The underside of this electrical box must slide out to the rear for access, with the rear plate and the cords left in place. Please design that floor. 3,000 a year, indoors, bonded to earth through its front screws.

Datum: bottom centre of the box on the rear plate's outer face; y forward, z up, mm.

- It rests on two feet, top face z 2, that reach inward to x ±84.5 from y 2 to 112. The side walls' inner faces are at x ±105.5.
- The front wall's inner face is y 136. Two M4 screws come through it at x ±50, z 15.
- The rear plate is 2 thick and starts at z 5.5. It has a notch 152 wide, up to z 24.5, which this part and the rod below must close.
- A 6 mm rod, 149 long, is fixed inside the rear end of this part, centred at y 2.2, z 21. It runs under the notch's edge and stops the floor lifting.

One folded sheet can be floor, rear closure and front fixing. I use 2 mm DC01, laser cut and bent, 208 mm wide, which leaves 1.5 mm to each side wall.

The rear flange stands 0.8 mm outside the rear plate and rises to z 21. It overlaps the notch by 28 mm each side. The rod is welded along its inner face before powder coating, and its top lies 0.5 mm under the notch's edge.

At the front a tab, 140 mm wide, turns up between two reliefs to z 23. That is 6 mm clear of the notch at each side and 1.5 mm at the top, so the tab passes through as the floor slides. Two M4 clinch nuts in it take the front screws, so nobody has to hold a nut inside the box. The flange's top corners are clipped by 2.5 mm. Coating is masked where the screws bond.

CAD program (CadQuery, mm):

```python
"""Bottom plate."""

import cadquery as cq

WIDTH = 215
DEPTH = 140
SHEET, BEND_R = 2, 1.5
FRONT_Y = DEPTH - SHEET
CORNER = SHEET + BEND_R
RELIEF = 2
BOTTOM_W, BOTTOM_LIP_TOP, BOTTOM_GAP = WIDTH - 2 * CORNER, 21, 0.8
BOTTOM_TAB_W, BOTTOM_TAB_H, BOTTOM_SCREWS = 140, 21, [(-50, 15), (50, 15)]
CLINCH = {4: (5.4, 7.9, 2), 5: (6.4, 8.7, 2), 6: (8.7, 11, 4)}  # hole, body, height

lip_y, end = -BOTTOM_GAP - SHEET, FRONT_Y - SHEET
tab_y, tab_top = end - CORNER - RELIEF, SHEET + BOTTOM_TAB_H

# Base with its bent lip
bottom = (
    cq.Workplane("YZ", origin=(-BOTTOM_W / 2, 0, 0))
    .moveTo(lip_y, BOTTOM_LIP_TOP)
    .lineTo(lip_y, SHEET + CORNER)
    .tangentArcPoint((CORNER, -CORNER))
    .lineTo(end, SHEET)
    .lineTo(end, 2 * SHEET)
    .lineTo(lip_y + CORNER, 2 * SHEET)
    .tangentArcPoint((-BEND_R, BEND_R))
    .lineTo(lip_y + SHEET, BOTTOM_LIP_TOP)
    .close()
    .extrude(BOTTOM_W)
    .edges("|Y")
    .edges(">Z")
    .chamfer(2.5)
)

# Room for the tab and the reliefs beside it
notch = cq.Workplane("XY", origin=(0, tab_y, SHEET)).box(
    BOTTOM_TAB_W + 2 * RELIEF, CORNER + RELIEF, SHEET, centered=(True, False, False)
)

# passes through the back plate's notch
tab = (
    cq.Workplane("YZ", origin=(-BOTTOM_TAB_W / 2, 0, 0))
    .moveTo(tab_y, SHEET)
    .lineTo(end - CORNER, SHEET)
    .tangentArcPoint((CORNER, CORNER))
    .lineTo(end, tab_top)
    .lineTo(end - SHEET, tab_top)
    .lineTo(end - SHEET, SHEET + CORNER)
    .tangentArcPoint((-BEND_R, -BEND_R))
    .lineTo(tab_y, 2 * SHEET)
    .close()
    .extrude(BOTTOM_TAB_W)
)

screw_holes = (
    cq.Workplane("XZ", origin=(0, end - SHEET, 0))
    .pushPoints(BOTTOM_SCREWS)
    .circle(CLINCH[4][0] / 2)
    .extrude(-SHEET)
)

result = bottom.cut(notch).union(tab).cut(screw_holes)
```
